Design the cap that clamps a hub motor's fixed axle into its carrier. The motor's whole torque passes through this joint: 12 N m at peak, in both directions. The wheel also pushes the axle up against the cap with about 200 N, 58 mm outboard of the carrier's middle.

Measure from the axle's centre line at the middle of the carrier. The axle is 16 mm across, with a flat 6.3 mm above its centre. The carrier's seat lies 6.0 mm above the centre, 28 mm wide along the axle and 50 mm long across it, between two shoulders. It has four M5 threads, 12 mm deep, at ±8 mm along the axle and ±16 mm across it. A brake can begins 16 mm outboard. Between carrier and can the axle has a collar 20 mm across, and the flat runs on into it, to 15.5 mm outboard. The place is damp. We build 600 a year, two for each robot.

The axle must not turn, so the cap has to bear on the flat and not on the carrier. The flat stands 0.3 mm above the seat, and a plain flat underside keeps that gap while the four screws pull down.

At about 2 kN a screw, 8 kN presses on a flat 9.9 mm wide. The axle can turn only when that force has moved to the flat's edge, at 8,000 N × 4.9 mm = 39 N m, three times the peak torque.

The same force bends the cap across the flat: 4,000 N × 13.5 mm on a section 30 mm wide and 12 mm thick gives 75 MPa. 6061-T6 bears that easily, and bare aluminium suits a damp place.

In plan it is 30 × 48 mm. That leaves 1 mm to each shoulder, 1 mm to the brake can and 0.5 mm to the end of the flat in the axle's collar; the screw holes let the cap shift by only 0.25 mm. Corners are rounded to 4 mm and the holes are 5.5 mm. It is milled, outline and holes from one side, then faced to thickness.

The model, in CadQuery:

```python
"""Axle cap. x runs along the axle; z = 0 is the underside, which lies on the flat, 6.3 mm above the axle's centre line."""

import cadquery as cq

CLEAR = {2.5: 2.9, 3: 3.4, 4: 4.5, 5: 5.5, 6: 6.6}
CARRIER_W = 28
AXLE_CAP_T = 12


def four(x, y):
    return [(x, y), (-x, y), (-x, -y), (x, -y)]


AXLE_SCREWS = four(8, 16)
CAP_SEAT_L = 50

result = (
    cq.Workplane("XY")
    .rect(CARRIER_W + 2, CAP_SEAT_L - 2)
    .extrude(AXLE_CAP_T)
    .edges("|Z")
    .fillet(4)
    .faces(">Z")
    .workplane(origin=(0, 0, AXLE_CAP_T))
    .pushPoints(AXLE_SCREWS)
    .hole(CLEAR[5])
)
```
